The front cross-piece of a laser engraver's XY stage ties together two side members and a guide rod that all end at y 72 (x from the case's left, y from its front, z from the bench): M4 threads wait at x 92.5 and 485.5, z 96 and 124, and at x 66, z 127. It also houses a drive shaft on y 42, z 104 with a 42.3 mm square motor from x 459 to 497, whose 6 mm belts, 14 mm high, leave rearward at x 66 and 513 and pull with up to 46 N each; set screws at x 74, 438, 450 and 505 are tightened from behind. Two brackets inside the cross-piece carry motor and shaft, and are held by the side members' screws. Supports at z 80 offer M4 bolts from below at x 130 and 420, y 28, the head passes above z 150, and 1,500 pieces a year are wanted.

The member has to be a beam and a housing at once, so it is a channel that opens to the front: 479 mm long, 54 mm deep and 63 mm high, bent from 2 mm 5052-H32. Motor and shaft go in through the open side. The inner height of 59 mm takes the 42.3 mm motor, with 0.85 mm left below it. The top at z 143 stays under the head.

Laser cutting puts all the web's holes in one flat blank, so rod, side members and belts keep their spacing. Each belt's window is 17 x 19 mm and set off centre, so that the same opening shows the pulley's set screw. Two 6 mm holes do this for the coupling's screws.

The bolts come from below into M4 clinch nuts in the lower flange. Holes of 10 mm in the upper flange let the press reach them. The piece is anodised before the nuts are pressed in, as the bath would attack their steel.

The part in CadQuery (millimetres):

```python
"""Front member. Houses the Y motor and the cross shaft"""

import cadquery as cq

CLEAR = {3: 3.4, 4: 4.5}  # clearance holes
CLINCH_HOLE = 5.4
PLATE = 2  # sheet of this member
FRAME_Z, FRAME_Y = (80, 143), (72, 395)  # underside and top; rear face of this web, and front face of the rear member's web
FRONT_X = (45, 524)
FRONT_W = 54
SIDE_X = (92.5, 485.5)
SIDE_PORTS = (96, 124)
FRONT_BOLTS = [(130, 28), (420, 28)]
ROD_X = 66
ROD_Z = 127
SHAFT_Z = 104
Y_BELT_X = (ROD_X, 513)
COUPLING_X = 444


def length(span):
    return span[1] - span[0]


def level(z):
    return cq.Workplane("XY", origin=(0, 0, z))


def wall(y):
    """The plane at y, in (x, z); its normal points to the front."""
    return cq.Workplane("XZ", origin=(0, y, 0))


SIDE_SCREWS = [(x, z) for x in SIDE_X for z in SIDE_PORTS]


def member(span, back, width, bolts):
    """A channel that opens to the front, with the holes for rod, side members and two clinch nuts, which are pressed in through the top flange."""
    corner = (span[0], back - width, FRAME_Z[0])
    inside = (
        cq.Workplane("XY", origin=corner)
        .workplane(offset=PLATE)
        .box(length(span), width - PLATE, length(FRAME_Z) - 2 * PLATE, centered=False)
        .edges("|X and >Y")
        .fillet(PLATE)
    )
    return (
        cq.Workplane("XY", origin=corner)
        .box(length(span), width, length(FRAME_Z), centered=False)
        .edges("|X and >Y")
        .fillet(2 * PLATE)
        .cut(inside)
        .copyWorkplane(wall(back))
        .pushPoints(SIDE_SCREWS + [(ROD_X, ROD_Z)])
        .circle(CLEAR[4] / 2)
        .cutBlind(PLATE)
        .copyWorkplane(level(FRAME_Z[0]))
        .pushPoints(bolts)
        .circle(CLINCH_HOLE / 2)
        .cutBlind(PLATE)
        .copyWorkplane(level(FRAME_Z[1]))
        .pushPoints(bolts)
        .circle(10 / 2)
        .cutBlind(-PLATE)
    )


COUPLING_SCREWS = (-6, 6)

# The belts' windows and two holes let a key reach the set screws from behind.
windows = (
    wall(FRAME_Y[0])
    .pushPoints([(Y_BELT_X[0] + 3, SHAFT_Z), (Y_BELT_X[1] - 3, SHAFT_Z)])
    .rect(17, 19)
    .extrude(PLATE)
    .edges("|Y")
    .fillet(2)
)
front = (
    member(FRONT_X, FRAME_Y[0], FRONT_W, FRONT_BOLTS)
    .cut(windows)
    .copyWorkplane(wall(FRAME_Y[0]))
    .pushPoints([(COUPLING_X + x, SHAFT_Z) for x in COUPLING_SCREWS])
    .circle(6 / 2)
    .cutBlind(PLATE)
)

result = front
```
